Six thousand of these shafts a year go into a three-stage gearbox, where each takes 21 N m at 243 rpm from a keyed wheel and drives the next wheel, in either direction and in oil. Zero is the back face of the front bearing cone: the driven wheel's teeth (55, module 1.25, 12 degrees right-hand) lie at 3 to 29 mm, 44.09 mm from this axis, for a ratio of 55:14. The driving wheel, with a 15 mm bore, an 18 mm long hub and a 5 x 5 key, sits from 30 to 48 mm, directly against the rear cone; both bearings are 30202, with 15 mm bores and cones 11 mm wide, and the maker can harden teeth but not grind them.

Everything on this shaft is stacked between two bearings, so it needs no circlip. The pinion's end faces are the only shoulders: the front cone rests on one, and the driving wheel is held between the other and the rear cone.

The pinion has 14 teeth and measures 15.6 mm at the root. On a 15 mm shaft a separate pinion would have 0.3 mm of metal under its teeth, so it is cut into the shaft itself. That 0.3 mm is also what the hob clears the journals by when it runs out at each end.

The teeth are 30 mm wide for a 26 mm wheel. They are shifted outwards by 0.35 module, as 14 teeth would otherwise be undercut. They carry 21 / 0.00895 = 2.3 kN, which calls for carburised 20MnCr5. The shaft is turned, hobbed, keyway-milled and hardened, and then its journals are ground.

Under the keyway a 12 mm round is left: 16 x 21,000 / (π x 12³) = 62 MPa, which is modest.

CAD program (CadQuery, mm):

```python
"""Second pinion shaft, along Z from its front end; the brief's zero, the back face of the front cone, lies at Z = 11."""

from math import acos, atan, cos, degrees, pi, radians, sin, tan
import cadquery as cq


def polar(r, angle):
    return r * cos(radians(angle)), r * sin(radians(angle))


module, count = 1.25, 14
HELIX, PRESSURE, SHIFT, BACKLASH = -12, 20, 0.35, 0.06  # each gear is thinned by the backlash
K5 = 0.01
P9 = 0.03
start, width = 11, 30  # of the teeth
journal, total = 15 + K5, 70
lead_in = 0.5

# Root, pitch and tip radius
pitch = module * count / 2 / cos(radians(HELIX))
root = pitch + module * (SHIFT - 1.25)
tip = pitch + module * (SHIFT + 1)
lead = 2 * pi * pitch / tan(radians(HELIX))

# Involute flank as (radius, angle from the middle of the tooth)
over = 0.1
pressure = atan(tan(radians(PRESSURE)) / cos(radians(HELIX)))
base = pitch * cos(pressure)
half = (pi / 2 + 2 * SHIFT * tan(radians(PRESSURE))) / count - BACKLASH / 2 / pitch + tan(pressure) - pressure
low = max(base, root)
flank = [
    (r, degrees(half - tan(acos(base / r)) + acos(base / r)))
    for r in [low + (tip + over - low) * (i / 5) ** 1.5 for i in range(6)]
]
flank[0] = (root, flank[0][1])

# Helical involute teeth; the middle of a tooth lies on +X at the start
step = 360 / count
teeth = cq.Workplane("XY", origin=(0, 0, start - 1)).moveTo(*polar(root, -flank[0][1]))
for i in range(count):
    middle = i * step
    rising = [polar(r, middle - a) for r, a in flank]
    falling = [polar(r, middle + a) for r, a in reversed(flank)]
    teeth = (
        teeth.spline(rising[1:], includeCurrent=True)
        .threePointArc(polar(tip + over, middle), falling[0])
        .spline(falling[1:], includeCurrent=True)
        .threePointArc(polar(root, middle + step / 2), polar(root, middle + step - flank[0][1]))
    )
teeth = (
    teeth.close()
    .twistExtrude(width + 2, 360 * (width + 2) / lead)
    .rotate((0, 0, 0), (0, 0, 1), -360 / lead)
)

# The blank has a lead-in on each outer corner
pinion = (
    cq.Workplane("XY", origin=(0, 0, start))
    .circle(tip)
    .extrude(width)
    .faces("|Z")
    .edges()
    .chamfer(lead_in)
    .intersect(teeth)
)

shaft = (
    cq.Workplane("XY")
    .circle(journal / 2)
    .extrude(total)
    .faces("|Z")
    .edges()
    .chamfer(lead_in)
)

# DIN 6885 key seat: shaft, width, length, middle, depth in the shaft
d, key_width, key_length, key_middle, key_depth = 15, 5, 16, 50, 3
key_seat = (
    cq.Workplane("YZ", origin=(d / 2 - key_depth, 0, 0))
    .center(0, key_middle)
    .slot2D(key_length - P9, key_width - P9, 90)
    .extrude(key_depth + 0.1)
)

result = shaft.union(pinion).cut(key_seat)
```
